The tail of a mine robot is a steel plate 334 mm wide and 225 mm high that needs a cover to hold an obstacle radar and frame two key switches. From the middle of the plate's lower edge, the radar's centre lies at height 72 mm: it is a round-ended bar of 240 × 36 × 8 mm with a flange of 248 × 44 × 2 mm at its back, and has to be sealed in, looking straight out. The switches stand at height 147, 50 mm to each side, with collars 30 mm across and 9 mm high, and M4 nuts wait in the plate at heights 32 and 192, 120 mm to each side. The robot works in spray, coal dust and firedamp, and 60 are built a year.

The radar decides the thickness. A plate of 6 mm has room for a 2.4 mm recess in its back, which takes the radar's 2 mm flange and keeps it 0.4 mm off the steel. The flange can't be pushed out through the 240.6 × 36.6 mm opening, and the radar's face stands 2.4 mm proud, so the cover doesn't shade it.

The cover is 280 × 222 mm, which leaves 19.7 mm beside the radar's opening. Two 32 mm holes clear the switch collars, which stand 3 mm out of the cover, so the switches stay fixed to the steel and the cover comes off without them. Four 4.5 mm holes take the M4 screws. The outer edge has a 2 mm chamfer.

ASA stands the wet. Printing the plate flat on its face needs no tool, which suits 60 a year. Common paint won't do as its finish: the face has about 520 cm² of plastic, which could hold a static charge that lights firedamp, and IEC 60079-0 allows 100 cm² in such a mine. It needs a dissipative paint, under 1 GΩ, that runs on under the screws' heads and so is earthed to the steel.

The part in CadQuery (millimetres):

```python
"""Tail cover. Its back lies on the steel at z = 0; y counts upward from 78 below the steel plate's lower edge."""

import cadquery as cq


def grid(x, y, at=(0, 0)):
    """Four points, x and y to each side of a centre."""
    return [(at[0] + i * x, at[1] + j * y) for i in (-1, 1) for j in (-1, 1)]


CLEAR = {3: 3.4, 4: 4.5, 5: 5.5, 6: 6.6, 8: 9, 10: 11, 12: 13.5, 16: 17.5}
TOP = 303
STEP_H = 78
END_T = 6
END_W = 280
END_SCREWS = grid(120, 80, (0, 190))
RADAR, RADAR_GAP, TAIL_RADAR_Z = (240, 36, 8), 0.4, 150
KEY_SWITCHES = {"Main switch": (-50, 225), "Reset switch": (50, 225)}


def radar_seat(y, length, width):
    """The opening for an obstacle radar, and a recess behind it in which its flange is sealed."""
    back = cq.Workplane("XY", origin=(0, y, 0))
    opening = back.slot2D(length + 0.6, width + 0.6).extrude(END_T)
    recess = back.slot2D(length + 9, width + 9).extrude(2 + RADAR_GAP)
    return opening.union(recess)


def make_tail_cover():
    low, high = STEP_H - 2, TOP - 5
    return (
        cq.Workplane("XY", origin=(0, (low + high) / 2, 0))
        .box(END_W, high - low, END_T, centered=(True, True, False))
        .edges("|Z").fillet(10)
        .faces(">Z").edges().chamfer(2)
        .cut(radar_seat(TAIL_RADAR_Z, *RADAR[:2]))
        .faces(">Z").workplane(origin=(0, 0, 0))
        .pushPoints(list(KEY_SWITCHES.values())).hole(32)
        .faces(">Z").workplane(origin=(0, 0, 0))
        .pushPoints(END_SCREWS).hole(CLEAR[4])
    )


result = make_tail_cover()
```
